- Needed: 1200 a year, four in each robot.
- It holds one end of a compression spring that presses a drive wheel to the floor. One seat is on the moving arm, one on the frame above.
- Spring: 25 mm outside, 19 mm inside, 3 mm wire, ground ends. It works between 61 and 87 mm long and presses with 145 to 279 N.
- The arm swings 2.6° each way, so the two seats tilt against each other.
- Each seat stands on a flat face with an M6 thread on the spring's axis. The thread is 8 mm deep in the frame and 20 mm in the arm.
- Keep within 15 mm of the axis: the frame's opening is close by.
- The spring is placed by hand with the frame upside down. It must not slip off.
- Floor dust and some damp.

The seat must centre the spring, and keep it centred while the arm tilts. A round flange with a spigot does both, and it is a simple turned part in 6061-T6 bar, left bare, since the alloy stands some damp.

The flange is 25 mm across, the same as the spring, and 4 mm thick, so the ground end rests on its full width. The spigot is 18.4 mm in a 19 mm coil: loose enough to drop on by hand, tight enough to hold the end coils. It stands 10 mm above the flange, more than three wires high, and its tip tapers by 1 mm a side as a lead-in.

A 6.6 mm hole runs through for one M6 screw, whose head rests on the spigot's end inside the spring. With 6 mm heads, two facing seats still leave 61 − 2 × (10 + 6) = 29 mm between them at the shortest length. The same piece serves both ends.

CAD program (FreeCAD, mm):

```python
"""Spring seat. Its spigot has a lead-in, and holds the end coil of the spring."""

import FreeCAD as App
import Part
from FreeCAD import Vector

CLEAR = {3: 3.4, 4: 4.5, 5: 5.5, 6: 6.6, 8: 9}
SPRING_WIRE = 3
SPRING_D = 25
SPRING_BORE = SPRING_D - 2 * SPRING_WIRE
SPRING_FLANGE = 4
SPRING_SEAT_H = 14


def section(*profile):
    """Half section of a round piece from (diameter, z) points."""
    points = [Vector(d / 2, 0, z) for d, z in profile]
    return Part.Face(Part.makePolygon(points + points[:1]))


SPRING_SPIGOT = SPRING_BORE - 0.6
SPRING_SEAT_PROFILE = [(SPRING_SPIGOT - 2, SPRING_SEAT_H), (SPRING_SPIGOT, SPRING_SEAT_H - 2), (SPRING_SPIGOT, SPRING_FLANGE), (SPRING_D, SPRING_FLANGE)]

seat = section((CLEAR[6], SPRING_SEAT_H), *SPRING_SEAT_PROFILE, (SPRING_D, 0), (CLEAR[6], 0)).revolve(Vector(0, 0, 0), Vector(0, 0, 1), 360)

result = seat
Part.show(result)
```
